400,000 a year, two in each robot cleaner: the upright shaft that carries a side brush below and its belt pulley above. It turns at 110 rpm with 2 mN·m.

Heights from the floor:
- The brush has a hexagonal socket, 4.1 across flats, from z 7 to 9.4, with ledges at z 7 for the shaft to stand on. Two spring fingers hook over a shoulder at z 13.5. The brush pulls off at 9 N, and users push it on by hand.
- The housing's lower bearing is a 3.2 mm bore from z 16 to 19.
- The pulley is pressed on from above, bore 2.94, from z 42 to 50.9. It is also the upper bearing.
- A rib at z 51.2 backs the shaft when a brush is pushed on.

Floors may be damp.

The brush wants a hexagon with a shoulder, and the bearings want a plain round stem. Cold heading makes both from 3 mm wire with no cutting, which suits 400,000 a year.

The head is 4 mm across flats and 6.5 mm long, from z 7 to the shoulder at z 13.5. It holds about 90 mm³, or 12.7 mm of wire. That is over four diameters, too much to upset in one blow without buckling, so a cone is formed first and the hexagon in the second die. A 0.4 mm chamfer on the corners leaves the lower end 3.8 mm across, which finds the socket. It takes only 0.1 mm off the flats, so it is the ramps on top of the fingers that spread them, from 3.2 mm apart to 4.

The stem stays 3 mm all the way to z 50.9, with 0.2 mm of play in the lower bearing. It is knurled under the pulley, so the press fit holds against the 9 N pull. Soft C10C steel heads well; nickel plating protects it from damp.

CAD program (build123d, mm):

```python
"""Brush shaft."""

from functools import cache
from build123d import *

LEAD_IN = 0.3
SHAFT_D = 3
HEX = 4
HEX_L = 6.5
HEX_CHAMFER = 0.4
BELT_Z = 49.2
PULLEY_W = 3.4
PULLEY_TOP = BELT_Z + PULLEY_W / 2
HEAD_TOP = 13.5
HEX_CORNER = 2.3
ADD = Mode.ADD
COMMON = Mode.INTERSECT
ON_END = (Align.CENTER, Align.CENTER, Align.MIN)


def rod(d, z0, z1, mode=ADD):
    with Locations((0, 0, min(z0, z1))):
        Cylinder(d / 2, abs(z1 - z0), align=ON_END, mode=mode)


def steel_shaft(d, z0, z1):
    with BuildPart() as shaft:
        rod(d, z0, z1)
        chamfer(shaft.edges().filter_by(GeomType.CIRCLE), LEAD_IN)
    return shaft.part


def hexagon(across, z0, z1, mode=ADD):
    with BuildSketch(Plane.XY.offset(z0)) as outline:
        RegularPolygon(across / 2, 6, major_radius=False)
    extrude(outline.sketch, z1 - z0, mode=mode)


@cache
def make_brush_shaft():
    """Knurled where the pulley sits, but drawn plain; the brush snaps onto its hexagon head."""
    with BuildPart() as shaft:
        rod(2 * HEX_CORNER, HEAD_TOP - HEX_L, HEAD_TOP)
        chamfer(shaft.edges().group_by(Axis.Z)[0], HEX_CHAMFER)
        hexagon(HEX, HEAD_TOP - HEX_L, HEAD_TOP, COMMON)
        add(steel_shaft(SHAFT_D, HEAD_TOP - 1, PULLEY_TOP))
    return shaft.part


result = make_brush_shaft()
```
